- Houses the joint between a solar panel's ribbons and one outgoing lead, behind the rear glass.
- Datum: axis of the glass's 12 mm hole; z = 0 is 1 mm off the glass, the gap for sealant.
- Two copper terminals, 0.8 mm thick: undersides at z = 3, each from 1.5 to 46 mm either side of the axis, 43 mm wide, with 3 mm holes at (±28, ±16).
- Diode on them, top at z = 8.3; liquid potting must cover it.
- Lead: 5.5 to 6.0 mm across, leaving along +x at z = 4.9, already welded to its terminal. A 13 mm wide clamp closes from above. Pulls must not reach the weld.
- Lid: four hooks at x = ±28, lying 26 to 28.2 mm from the centre line, barbs 8.5 mm below the rim; only a tool may free them.
- Mounting plane at z = 20.4.
- Outdoors, up to 1500 V DC, IP68, flame-retardant; 400,000 a year.

The lead arrives with its terminal attached, and threading a metre of cable through a hole would be slow. The end wall therefore has an open slot, 13 mm wide at the lead and flaring 3° a side, which also lets the mould open without slides.

The box is moulded in PC V0: a 100 x 50 x 14 mm tub with 2 mm walls and 1° draft. Four 1 mm feet set the sealant gap. A 13 mm window passes the ribbons.

Ribs and four posts carry the terminals at z = 3; the posts are staked into 4.5 mm heads. The rim leaves 5.7 mm above the diode for potting and the lid's tongue.

Outside, a 10 mm cradle has three half-ribs on a 5.0 mm bore to bite the jacket, and two grooves for welding the clamp. Guard pockets hide the hooks, each with a 3.5 mm screwdriver slot.

The slot is the weak spot: its seam starts about 2 mm from a terminal. The clamp's weld lies in the cradle, so up the slot's flanks only the potting keeps water from 1500 V. Potted boxes must pass a soak and an insulation test before release.

The part in CadQuery (millimetres):

```python
"""Outer box. The housing with a slot in its end wall and a ribbed cradle for the lead."""

from math import radians, tan
import cadquery as cq

LEAD_IN = 0.6
BED_T, FOOT_D, FOOT_INSET = 1, 3, 8  # feet set the silicone between box and glass
BOX_L, BOX_W, BOX_H, BOX_R, WALL, FLOOR_T, DRAFT = 100, 50, 14, 5, 2, 1.5, 1
LEAN = tan(radians(DRAFT))
WINDOW_D = 13
ROOT_R = 0.6
SEAT_Z, SEAT_D, RIB_X, RIB_T, RIB_L = 3, 4.5, 15, 1.2, 26  # under the terminals
POST_X, POST_Y, POST_D, HEAD_D, HEAD_H = 28, 16, 2.5, 4.5, 1.2
PLAY = 0.2
HOOK_PITCH = 56
HOOK_L = 8.5
HOOK_W = 8
HOOK_T = 1.2
BARB = 0.8
HOOK_Y = BOX_W / 2 + PLAY + BARB + HOOK_T
GUARD_T, DRIVER_W = 1.6, 3.5  # round each hook, with a slot for a 3 mm screwdriver
TERMINAL_T = 0.8
POST_HOLE_D = POST_D + 0.5
CRIMP_R = 1.1
TERMINAL_TOP = SEAT_Z + TERMINAL_T
CABLE_D, CABLE_Z = 5.8, TERMINAL_TOP + CRIMP_R  # solar cable EN 50618, 4 mm2
NOSE_L, NOSE_W, NOSE_BORE, GATE_DRAFT = 10, 13, CABLE_D + PLAY, 3
GRIP_D, GRIP_W, GRIP_PITCH = 5, 1.2, 3
WELD_L, WELD_W, WELD_H, RIDGE_H = 9, 1.4, 1, 0.45  # a tongue in a groove on either side
CLAMP_X, NOSE_X = (BOX_L + NOSE_L - WALL) / 2, BOX_L / 2 + NOSE_L


def tub(inset, floor, radius=0):
    """The box's outline, drafted from the rim down to a floor."""
    outline = cq.Sketch().rect(BOX_L - 2 * inset, BOX_W - 2 * inset).vertices().fillet(BOX_R - inset)
    block = (
        cq.Workplane("XY")
        .placeSketch(outline)
        .extrude(BOX_H - floor, taper=DRAFT)
        .mirror("XY")
        .translate((0, 0, BOX_H))
    )
    if radius:
        block = block.faces("<Z").edges().fillet(radius)
    return block


def hook_guard():
    """A pocket on the wall that hides a hook. The barb catches under its step, where only a screwdriver reaches it."""
    wall, step, room = BOX_W / 2, BOX_H - HOOK_L + PLAY, HOOK_W + 2 * LEAD_IN
    mouth = HOOK_Y + PLAY
    y0, y1 = wall - WALL / 2, mouth + BARB + PLAY + GUARD_T
    guard = (
        cq.Workplane("XY")
        .center(0, (y0 + y1) / 2)
        .rect(room + 2 * GUARD_T, y1 - y0)
        .extrude(BOX_H, taper=DRAFT)
        .mirror("XY")
        .translate((0, 0, BOX_H))
    )
    for z, width, y0, y1 in (
        (BOX_H, room, wall - WALL, mouth),
        (step, room + 2 * LEAN * (BOX_H - step), wall, mouth + BARB + PLAY),
        (step, DRIVER_W, wall, BOX_W),
    ):
        spread = 2 * LEAN * z  # the pockets widen towards the bottom
        guard = guard.cut(
            cq.Workplane("XY")
            .center(0, (y0 + y1) / 2)
            .rect(width + spread, y1 - y0 + spread)
            .extrude(z, taper=DRAFT)
        )
    return guard


def housing(staked):
    """A tub on four feet, with a window for the tails, and ribs and posts for the terminals."""
    post = [(POST_HOLE_D, SEAT_Z, TERMINAL_T, 0), (HEAD_D, TERMINAL_TOP, HEAD_H, DRAFT)]
    if not staked:
        tall = sum(height * (d / POST_D) ** 2 for d, _, height, _ in post)
        post = [(POST_D, SEAT_Z, tall, DRAFT), (POST_D - 2 * tall * LEAN, SEAT_Z + tall, LEAD_IN, 45)]
    box = tub(0, 0).cut(tub(WALL, FLOOR_T, ROOT_R))
    rim = box.faces(">Z").val().innerWires()[0]
    box = box.newObject(rim.Edges()).chamfer(LEAD_IN)

    guard = hook_guard()
    for angle in (0, 180):
        for x in (-HOOK_PITCH / 2, HOOK_PITCH / 2):
            box = box.union(guard.translate((x, 0, 0)).rotate((0, 0, 0), (0, 0, 1), angle))

    box = box.cut(cq.Workplane("XY").circle(WINDOW_D / 2).extrude(FLOOR_T))
    feet = (
        cq.Workplane("XY")
        .rarray(BOX_L - 2 * FOOT_INSET, BOX_W - 2 * FOOT_INSET, 2, 2)
        .circle(FOOT_D / 2)
        .extrude(BED_T, taper=DRAFT)
        .mirror("XY")
    )
    ribs = (
        cq.Workplane("XY", origin=(0, 0, FLOOR_T))
        .pushPoints([(-RIB_X, 0), (RIB_X, 0)])
        .rect(RIB_T, RIB_L)
        .extrude(SEAT_Z - FLOOR_T, taper=DRAFT)
    )
    box = box.union(feet).union(ribs)
    for d, z, height, taper in [(SEAT_D, FLOOR_T, SEAT_Z - FLOOR_T, DRAFT), *post]:
        box = box.union(
            cq.Workplane("XY", origin=(0, 0, z))
            .rarray(2 * POST_X, 2 * POST_Y, 2, 2)
            .circle(d / 2)
            .extrude(height, taper=taper)
        )
    return box


def cable_way():
    """The ribbed bore that cradle and clamp share."""
    length = NOSE_L + 2 * WALL
    way = cq.Workplane("YZ", origin=(CLAMP_X - length / 2, 0, CABLE_Z)).circle(NOSE_BORE / 2).extrude(length)
    for rib in (-1, 0, 1):
        way = way.cut(
            cq.Workplane("YZ", origin=(CLAMP_X + rib * GRIP_PITCH - GRIP_W / 2, 0, CABLE_Z))
            .circle(NOSE_BORE)
            .circle(GRIP_D / 2)
            .extrude(GRIP_W)
        )
    return way


def gateway(reach=NOSE_L):
    """The tapered slot in the end wall, down which the lead is laid."""
    flare = BOX_W * tan(radians(GATE_DRAFT))
    return (
        cq.Workplane("YZ", origin=(CLAMP_X - reach, 0, CABLE_Z))
        .polyline([(-NOSE_W / 2, 0), (NOSE_W / 2, 0), (NOSE_W / 2 + flare, BOX_W), (-NOSE_W / 2 - flare, BOX_W)])
        .close()
        .extrude(2 * reach)
    )


def weld_tongues(welded):
    """As moulded, each has play in its groove and a 90 degree energy director, whose melt then fills that play."""
    half = (WELD_W - (0 if welded else PLAY)) / 2
    ridge = [] if welded else [(-RIDGE_H, -WELD_H), (0, -WELD_H - RIDGE_H), (RIDGE_H, -WELD_H)]
    reach = (WELD_L - WELD_W) / 2 + half
    tongue = (
        cq.Workplane("YZ", origin=(CLAMP_X - reach, 0, CABLE_Z))
        .polyline([(-half, 0), (-half, -WELD_H), *ridge, (half, -WELD_H), (half, 0)])
        .close()
        .extrude(2 * reach)
    )
    y = (NOSE_W + NOSE_BORE) / 4
    return tongue.translate((0, -y, 0)).union(tongue.translate((0, y, 0)))


def nose(side):
    """The flanged half tube above (1) or below (-1) the lead's axis."""
    length = NOSE_L + WALL
    start = (NOSE_X - length, 0, CABLE_Z)
    tube = cq.Workplane("YZ", origin=start).circle(GRIP_D / 2 + WALL).extrude(length)
    flange = cq.Workplane("YZ", origin=start).rect(NOSE_W, 2 * (WELD_H + FLOOR_T)).extrude(length)
    # one side of the axis, with a drafted end
    half = (
        cq.Workplane("XZ", origin=(NOSE_X, NOSE_W, CABLE_Z))
        .polyline([(-2 * length, 0), (0, 0), (-LEAN * NOSE_W, side * NOSE_W), (-2 * length, side * NOSE_W)])
        .close()
        .extrude(2 * NOSE_W)
    )
    return tube.union(flange).intersect(half)


staked = True

plain, cradle, rooms = housing(staked), nose(-1), [gateway(), cable_way(), weld_tongues(welded=True)]
box = plain.union(cradle)
for room in rooms:
    box = box.cut(room)

result = box
```
